Three of these stand round a levelling platform, each holding a small read head and limiting the platform's lift. Datum is the base's top and the central axis. The base has a recess 16.05 mm wide, 66 mm long and 1 mm deep, centred 127 mm out, with two M4 screws from below 14 mm apart. The platform is 10 mm thick, its mid-height 56 mm up, with a flat rim 108 mm out. It must stop 5.3 mm down and 4.3 mm up, taking 150 N. The read head is 9 mm deep, 14 mm wide and 22 mm tall, and its back must be 119 mm out at mid-height; two M3 threads lie 14 mm apart vertically. Magnets below reach 35 mm up. A turning plate above comes down to 86 mm, and its 5 mm stop pin, 123 mm out, reaches down to 71 mm and may swing about 4° each way. We need 120 a year.

The read head needs a stiff back and the platform needs two stops. One milled block of 6061 gives both, so read head and stops keep their places to each other. It is 16 mm thick, 56 mm wide and 85 mm high, just under the turning plate. The 1 mm recess sets its distance from the axis, which sets the read head's gap.

At each side edge two forks, 12 mm wide and 7 mm thick, reach in over and under the rim. They overlap it by 5 mm, and their faces lie 45.7 and 65.3 mm up, which gives the asked travel. The read head sits in the 32 mm between them. If one fork takes all 150 N at its tip, 16 mm from the root, it sees about 24 MPa. The lower forks end 38.7 mm up, clear of the magnets.

A notch in the top, 24 mm wide and 15.5 mm deep, lets the stop pin swing and then catches it. Its corners have 3 mm radius, which lets the pin swing about 4.3° even with the platform right down. Corners of 6.5 mm would catch it there at about 3.4°, short of the 4° asked. All three posts have it, so they are interchangeable.

CAD program (build123d, mm):

```python
"""Encoder post. Stands in a recess of the base; the read head sits upright on its -x face. Four forks, over and under the platform's rim, end the lift.
x = 0 is 127 out from the central axis, which lies toward -x; z = 0 is the base's top."""

import math
from build123d import *

UP = (0, 0, 1)
DOWN = (0, 0, -1)
RIGHT = (1, 0, 0)
BACK = (0, 1, 0)
BOTH = (-1, 1)
PITCH = {2.5: 0.45, 3: 0.5, 4: 0.7, 5: 0.8, 6: 1, 8: 1.25, 10: 1.5, 12: 1.75, 14: 2, 16: 2}  # ISO 261 coarse
CLEARANCE = {2.5: 2.9, 3: 3.4, 4: 4.5, 5: 5.5, 6: 6.6, 8: 9}  # ISO 273 medium
COUNTERBORE = {2.5: 5.2, 3: 6.5, 4: 8, 5: 9.5, 6: 11, 8: 14.5}
SUNK = {  # depths of the counterbores
    "isolator": 9, "guide": 6, "track": 5, "bumper": 20, "end bolt": 10.5, "end screw": 9.5, "keeper": 5.2, "striker": 5, "read head": 3.5,
    "mount": 4.2, "X bumper": 5.5, "bridge": 6, "tower": 4.2, "floor": 7.5, "table": 7, "X coil": 6, "shell": 2.5, "base": 6.5,
    "module": 4.5, "lift head": 6, "turn head": 4, "turn table": 4.2, "chuck": 4.3}
PILOT = 1
FOCUS, LOADING = (-1.5, 3.5), -5  # the lift's working travel, and how far it sinks for loading
LIFT = (LOADING - 0.3, FOCUS[1] + 0.8)  # its stops; tip and tilt together raise the rim by 0.7
TABLE_Z = 106
TABLE_T = 18
TABLE_TOP = TABLE_Z + TABLE_T
BASE_T = 12
BASE_TOP = TABLE_TOP + BASE_T
TILT_Z = 187
TILT_T = 10
POST, POST_R, POST_SCREWS = (16, 56, 85), 127, (-7, 7)
FORK_R, FORK_W, FORK_T, POST_NOTCH = 103, 12, 7, (24, 15.5)


def facing(way, points):
    """Places at the points, with their +z along way."""
    across = RIGHT if way[0] == 0 else BACK
    return [Location(Plane(origin=p, x_dir=across, z_dir=way)) for p in points]


def at_height(z, points, way=UP):
    return facing(way, [(x, y, z) for x, y in points])


def block(x0, x1, y0, y1, z0, z1, mode=Mode.ADD):
    with Locations(((x0 + x1) / 2, (y0 + y1) / 2, (z0 + z1) / 2)):
        Box(abs(x1 - x0), abs(y1 - y0), abs(z1 - z0), mode=mode)


def cut(places, cutter):
    with Locations(*places):
        add(cutter, mode=Mode.SUBTRACT)


def turned(*outline):
    """A solid of revolution about z from its (radius, z) corners."""
    with BuildPart() as part:
        with BuildSketch(Plane.XZ):
            with BuildLine():
                Polyline(*outline, close=True)
            make_face()
        revolve(axis=Axis.Z)
    return part.part


def point_of(d):
    """Length of a 118 degree drill point."""
    return d / 2 / math.tan(math.radians(59))


def tap_drill(d, pitch=None):
    return round(d - (pitch or PITCH[d]), 1) if d != 2.5 else 2.05


def tapped(d, thread, depth=None):
    core, depth = tap_drill(d), depth or thread + 2.5 * PITCH[d]
    return turned((0, 0), (d / 2, 0), (d / 2, -thread), (core / 2, -thread), (core / 2, -depth), (0, -depth - point_of(core)))


def counterbored(d, seat, depth, clearance=None):
    wide, narrow = COUNTERBORE[d] / 2, (clearance or CLEARANCE[d]) / 2
    return turned((0, 0), (wide, 0), (wide, -seat), (narrow, -seat), (narrow, -depth), (0, -depth))


def pocket(length, width, radius, depth):
    with BuildPart() as part:
        with BuildSketch():
            RectangleRounded(length, width, radius)
        extrude(amount=-depth)
    return part.part


SMALL_READ_Z = TILT_Z + TILT_T / 2 - BASE_TOP

t, width, height = POST
with BuildPart() as upright:
    block(-t / 2, t / 2, -width / 2, width / 2, -PILOT, height)
    cut(facing(RIGHT, [(t / 2, 0, height)]), pocket(POST_NOTCH[0], 2 * POST_NOTCH[1], 3, t))  # larger corners would catch the stop pin before 4 degrees
    for b in BOTH:
        for c, travel in zip(BOTH, LIFT):
            face = SMALL_READ_Z + TILT_T / 2 * c + travel
            block(FORK_R - POST_R, 0, (width / 2 - FORK_W) * b, width / 2 * b, face, face + FORK_T * c)
    cut(at_height(-PILOT, [(0, y) for y in POST_SCREWS], DOWN), tapped(4, 11.5))
    cut(facing(RIGHT, [(t / 2, 0, SMALL_READ_Z + z) for z in POST_SCREWS]), counterbored(3, SUNK["lift head"], t))

result = upright.part
```
